- Holds the stepper motor that drives a pipetting gantry sideways through a lead screw.
- Datum: the centre of the motor's front face, with the screw running forward from it.
- Motor: 42.3 mm square, 48 mm long, with a 22 mm pilot 2 mm high and four M3 threads on a 31 mm square.
- The fixed gantry plate, 10 mm aluminium, is parallel to the screw. Its face is 41 mm from the screw's axis.
- The gantry's moving plate comes to 28 mm in front of the motor's face at the end of its travel.
- Load: 30 N along the screw, either way.
- Indoors, behind covers, dry.
- Quantity: 300 a year.

The motor's face stands square to the plate that carries it, so an angle bent once from 3 mm sheet does the job. Mild steel is laser cut, bent and zinc plated.

The upright is 44 mm wide and covers the motor's face. A 22.5 mm hole takes the pilot, and four 3.4 mm holes take the motor's screws. The foot's outer face lies 41 mm from the screw's axis, so no packing is needed.

The foot is 23 mm long and stays 5 mm short of the moving plate. Its two 4.5 mm holes, 28 mm apart, lie 16 mm from the motor's face, which keeps their screw heads off the bend.

The 30 N act at the screw, 35 mm from the start of the bend. The stress there is 30 × 35 / (44 × 3² / 6) = 16 MPa. The upright gives by 30 × 38³ / (3 × 210,000 × 99) = 0.03 mm, small beside the gantry's 0.5 mm target.

The part in OpenSCAD (millimetres):

```openscad
/* X motor bracket. */

$fn = 96;
eps = 0.01;

SIDES = [-1, 1];
BRACKET_T = 3;
X_STAND = 41;
WIDTH = 44;
WALL_H = 23;
BOSS_D = 22.5;
SCREW_PITCH = 31;
FOOT_X = 14;
FOOT_Z = 16;
CLEARANCE_M3 = 3.4;
CLEARANCE_M4 = 4.5;

function arc(centre, r, from, to, steps = 24) =
    [for (i = [0:steps])
        let (a = from + (to - from) * i / steps)
        centre + r * [cos(a), sin(a)]];

// Sheet bent square at an inside radius of t
module folded(back, front, height, width, t) {
    bend = [front - 2 * t, 2 * t];
    rotate([90, 0, 90])
        linear_extrude(width, center = true)
            polygon(concat(
                [[back, 0]],
                arc(bend, 2 * t, -90, 0),
                [[front, height], [front - t, height]],
                arc(bend, t, 0, -90),
                [[back, t]]
            ));
}

module bore(d, depth) {
    translate([0, 0, -eps])
        cylinder(d = d, h = depth + 2 * eps);
}

difference() {
    folded(-WIDTH / 2, X_STAND, WALL_H, WIDTH, BRACKET_T);

    bore(BOSS_D, BRACKET_T);

    // motor screws
    for (x = SIDES, y = SIDES)
        translate([x * SCREW_PITCH / 2, y * SCREW_PITCH / 2, 0])
            bore(CLEARANCE_M3, BRACKET_T);

    // bracket screws
    for (s = SIDES)
        translate([s * FOOT_X, X_STAND - BRACKET_T, FOOT_Z])
            rotate([-90, 0, 0])
                bore(CLEARANCE_M4, BRACKET_T);
}
```
